This plate is the floor of a small folding quadcopter and carries four arms that swing on its top face; 1,000 are needed a year, each of 12 g at most. From its centre, studs with 2.5 mm feet stand at (±55, ±25) mm, and each clamps the plate with 240 N under a 3.75 mm face. Arms at x = -55 open 45° outward of the plate's length and fold 135° past its long edges; those at x = 55 open at 40° and fold 146°. Under each a lug, 1.4 mm wide and 1.35 mm deep, runs on a 3.15 mm radius, with end centres ±46.8° or ±35.8° from the arm; the plate must stop it at both ends, against 124 N. There a blunt 1.6 mm pip under the lug's middle and one opposite must drop 0.2 mm. Use is indoors, in a 140 x 70 mm case.

At 120 x 60 mm the plate holds the studs with 5 mm to each edge. It is routed from 2 mm phenolic laminate, which needs no mould. The clamp puts 240 N / 5.7 mm² = 42 MPa on it.

A solid plate would weigh 20 g. Eighteen pockets, 1.2 mm deep with 1.6 mm ribs, bring it to about 11 g. Round each stud an 11 mm corner stays at full thickness, because the lug's groove is 1.4 mm deep from above and would break into a pocket below.

The grooves are 1.7 mm wide, 0.3 mm more than the lugs, and their ends are drawn in so that the lugs still stop at the right angles. Each leaves 1 mm of wall to the plate's edge. A 1.6 mm hole at each stop takes the lug's pip, and the groove's free end takes the opposite one. The grooves are cut from above and the pockets from below, in two set-ups.

CAD program (CadQuery, mm):

```python
"""Bottom plate."""

from math import cos, degrees, radians, sin
import cadquery as cq

STUD_X, STUD_Y = 55, 25
PLATE_T = 2
PLATE_R = 5
PLATE_L, PLATE_W = 2 * (STUD_X + PLATE_R), 2 * (STUD_Y + PLATE_R)
FOOT_HOLE = 2.6
POCKET_DEPTH, POCKET_R, RIB = 1.2, 2, 1.6  # lightening pockets in the underside
BAYS, ROWS, CORNER_PAD = 6, 3, 11  # pockets along and across the bottom plate; full thickness round each stud
LUG_R = 3.15
LUG_W = 1.4
GROOVE_W = 1.7
GROOVE_DEPTH = 1.4
DETENT_HOLE = 1.6
LEFT_OPEN, RIGHT_OPEN, TUCK = 45, 40, 6  # the cranked arms stow a little past parallel
LEFT_SWING, RIGHT_SWING = 180 - LEFT_OPEN, 180 - RIGHT_OPEN + TUCK
CORNERS = [
    dict(name="near left", end=-1, side=-1, angle=180 + LEFT_OPEN, fold=LEFT_SWING),
    dict(name="far left", end=-1, side=1, angle=180 - LEFT_OPEN, fold=-LEFT_SWING),
    dict(name="far right", end=1, side=1, angle=RIGHT_OPEN, fold=RIGHT_SWING),
    dict(name="near right", end=1, side=-1, angle=-RIGHT_OPEN, fold=-RIGHT_SWING),
]
STUDS = [(c["end"] * STUD_X, c["side"] * STUD_Y) for c in CORNERS]


def corner_pads():
    return (
        cq.Workplane("XY")
        .rarray(PLATE_L - CORNER_PAD, PLATE_W - CORNER_PAD, 2, 2)
        .rect(CORNER_PAD, CORNER_PAD)
        .extrude(POCKET_DEPTH)
    )


def bottom_pockets():
    pitch_x, pitch_y = (PLATE_L - RIB) / BAYS, (PLATE_W - RIB) / ROWS
    return (
        cq.Workplane("XY")
        .rarray(pitch_x, pitch_y, BAYS, ROWS)
        .rect(pitch_x - RIB, pitch_y - RIB)
        .extrude(POCKET_DEPTH)
        .cut(corner_pads())
        .edges("|Z")
        .fillet(POCKET_R)
    )


def curved_slot(corner, middle, half_angle, width):
    """A round-ended arc about the pivot; the angle reaches to the centres of its ends."""
    start, end = middle - half_angle, middle + half_angle
    inner, outer = LUG_R - width / 2, LUG_R + width / 2
    return (
        cq.Workplane("XY", origin=(0, 0, PLATE_T))
        .moveTo(*by_stud(corner, start, outer))
        .threePointArc(by_stud(corner, middle, outer), by_stud(corner, end, outer))
        .tangentArcPoint(by_stud(corner, end, inner), relative=False)
        .threePointArc(by_stud(corner, middle, inner), by_stud(corner, start, inner))
        .tangentArcPoint(by_stud(corner, start, outer), relative=False)
        .close()
    )


def lug_angle(swing):
    """Half the lug's arc. It leaves the groove just long enough for the tail's pip to drop into one end at each stop."""
    return 180 - abs(swing) + degrees((DETENT_HOLE - LUG_W) / 2 / LUG_R)


def groove_arc(corner):
    """The groove's middle direction and half angle. It is wider than the lug, so its ends are drawn in until they meet it."""
    drawn_in = degrees((GROOVE_W - LUG_W) / 2 / LUG_R)
    return corner["angle"] + corner["fold"] / 2, abs(corner["fold"]) / 2 + lug_angle(corner["fold"]) - drawn_in


def by_stud(corner, angle, radius=LUG_R):
    return corner["end"] * STUD_X + radius * cos(radians(angle)), corner["side"] * STUD_Y + radius * sin(radians(angle))


DETENTS = [by_stud(c, c["angle"] + turn) for c in CORNERS for turn in (0, c["fold"])]

plate = (
    cq.Workplane("XY")
    .box(PLATE_L, PLATE_W, PLATE_T, centered=(True, True, False))
    .edges("|Z")
    .fillet(PLATE_R)
    .cut(bottom_pockets())
)
for corner in CORNERS:
    plate = plate.cut(curved_slot(corner, *groove_arc(corner), GROOVE_W).extrude(-GROOVE_DEPTH))

top = cq.Workplane("XY", origin=(0, 0, PLATE_T))
plate = plate.copyWorkplane(top).pushPoints(STUDS).hole(FOOT_HOLE)
plate = plate.copyWorkplane(top).pushPoints(DETENTS).hole(DETENT_HOLE)

result = plate
```
